- One of two side plates on which a prosthetic hand bends at the wrist, and which lock it straight or 30° either way.
- Datum: the flexion axis; x toward the elbow, y toward the palm.
- Flexion pin: 4 mm, through the datum, turning in the plate.
- The hand's base meets the plate's edge at x 7.5. M3 screws come through it at y ±5.8 and reach 3.5 in; a 2 mm dowel at y 0 stands 3 out.
- The lock pin runs parallel to the axis at 10 mm radius, 110° from x when straight. It has a 3.95 land, which reaches 2.5 into the plate when locked, and a 2.5 waist; sliding it 3 mm leaves only the waist in the plate, and the hand can then swing.
- The gap between the hand's arms is 5.3.
- Load: 40 Nm on the locked wrist, half on each plate.
- 400 a year; damp, lightly greased.

Half of 40 Nm at 10 mm radius puts 2 kN on one notch. I make the plate 5 thick, which turns freely in the 5.3 gap. Three 4 mm holes at 80°, 110° and 140° are the notches, joined by an arc slot 2.7 wide that passes only the waist. The land bears on what is left of a notch, 4 − 2.7 = 1.3 wide, over 2.5 of the thickness. That is 3.25 mm², so the pressure is about 620 MPa. Mild stainless would bruise, so it is 420, hardened and tempered tough. The rim outside the notches is 1.8 thick and is the weak spot under full load.

The edge toward the base carries two M3 threads, 4.5 deep, and between them a dowel hole 3.5 deep, which stops short of the flexion hole. The plate is milled on a foot that is then cut off, and the edge is drilled in a jig so that both plates line up.

The model, in OpenSCAD:

```openscad
// Wrist cheek. The flexion axis, the brief's datum, lies here at x = -11, y = 0; the plate's faces are at z = 0 and z = 5.

$fn = 96;
eps = 0.01;

PITCH = 0.5;  // M3
RUN = 0.05;
PIN_D = 2;
FLEX_X = -11;
FLEX_PIN_D = 4;
FLEX_STEP = 30;
CHEEK_T = 5;
CHEEK_SCREW_Y = 5.8;
LOCK_R = 10;
LOCK_ANGLE = 110;
LOCK_D = 4;
LOCK_WAIST = 2.5;
BASE_FACE = -3.5;

function spot(radius, angle, about = [0, 0]) =
    about + radius * [cos(angle), sin(angle)];

NOTCHES = [for (k = [-1:1]) spot(LOCK_R, LOCK_ANGLE + k * FLEX_STEP, [FLEX_X, 0])];

module outline() {
    hull() {
        polygon([[BASE_FACE, -9.5], [BASE_FACE, 12], [FLEX_X - 1, -7.5]]);
        for (at = NOTCHES) translate(at) circle(r = 3.8);
        translate([FLEX_X - 1, -7.5]) circle(r = 2);
    }
}

// An arc-shaped band about the flexion axis, from the first notch to the last.
module waist(width) {
    first = LOCK_ANGLE - FLEX_STEP;
    last = LOCK_ANGLE + FLEX_STEP;
    polygon([
        for (a = [first:last]) spot(LOCK_R + width / 2, a, [FLEX_X, 0]),
        for (a = [last:-1:first]) spot(LOCK_R - width / 2, a, [FLEX_X, 0])
    ]);
}

// A blind hole into the base face, at mid-thickness.
module drill(y, d, depth) {
    translate([BASE_FACE + eps, y, CHEEK_T / 2])
        rotate([0, -90, 0])
            cylinder(d = d, h = depth + eps);
}

// A blind thread, with the core hole three pitches deeper.
module tap(y, size, depth) {
    drill(y, size, depth);
    drill(y, size - PITCH, depth + 3 * PITCH);
}

difference() {
    linear_extrude(CHEEK_T) outline();

    translate([0, 0, -eps])
        linear_extrude(CHEEK_T + 2 * eps) {
            translate([FLEX_X, 0]) circle(d = FLEX_PIN_D + RUN);
            waist(LOCK_WAIST + 0.2);
            for (at = NOTCHES) translate(at) circle(d = LOCK_D);
        }

    for (y = [CHEEK_SCREW_Y, -CHEEK_SCREW_Y]) tap(y, 3, 4.5);
    drill(0, PIN_D + 0.02, 3.5);  // for the dowel
}
```
